Behind an opening of 126 × 72 mm in a carrier's plastic side wall lie its main fuses, isolator and charging socket, and a removable cover must keep dust and fingers out; 300 are needed a year. From the opening's centre there are M5 rivet nuts at (±77, ±26), whose 10 mm heads stand 1 mm proud of the wall, and a foam gasket 1.5 mm thick lies round the opening. The wall is flat, but it ends at a slot 92 mm to one side and begins to curve 42.5 mm above the centre.

A flat wall needs only a flat lid. I cut it from 1.5 mm steel sheet, which stays straight between the screws where a thin plastic one would bow off the gasket, and powder-coat it.

It measures 176 × 84 mm with 8 mm corners. Lengthwise it overlaps the opening by 25 mm, which makes room for the screws and ends 4 mm short of the slot. Above and below it overlaps by 6 mm, as much as the flat of the wall allows.

The lid comes to rest on the rivet nuts' heads. They stop it 1 mm from the wall, so the foam is always squeezed by 0.5 mm however hard the screws are tightened. The holes are 6 mm for M5, since nuts set in formed plastic stray a little.

CAD program (FreeCAD, mm):

```python
"""Service cover."""

import FreeCAD as App
import Part
from FreeCAD import Vector


def pair(x, y):
    return [(-x, y), (x, y)]


def four(x, y):
    return pair(x, -y) + pair(x, y)


SERVICE_COVER = (176, 84, 8)
SERVICE_SCREWS = four(77, 26)
SERVICE_HOLE = 6
HOOD_T = 1.5


def holes(shape, places, diameter):
    """Holes right through, along z."""
    tools = [Part.makeCylinder(diameter / 2, 800, Vector(x, y, -400)) for x, y in places]
    return shape.cut(tools)


length, width, radius = SERVICE_COVER
thickness = HOOD_T
screws = SERVICE_SCREWS
hole = SERVICE_HOLE

plate = Part.makeBox(length, width, thickness, Vector(-length / 2, -width / 2, 0))
corners = [
    e for e in plate.Edges
    if abs(e.BoundBox.ZLength - thickness) < 0.01 and e.BoundBox.XLength < 0.01 and e.BoundBox.YLength < 0.01
]
plate = plate.makeFillet(radius, corners)
plate = holes(plate, screws, hole)

result = plate
Part.show(result)
```
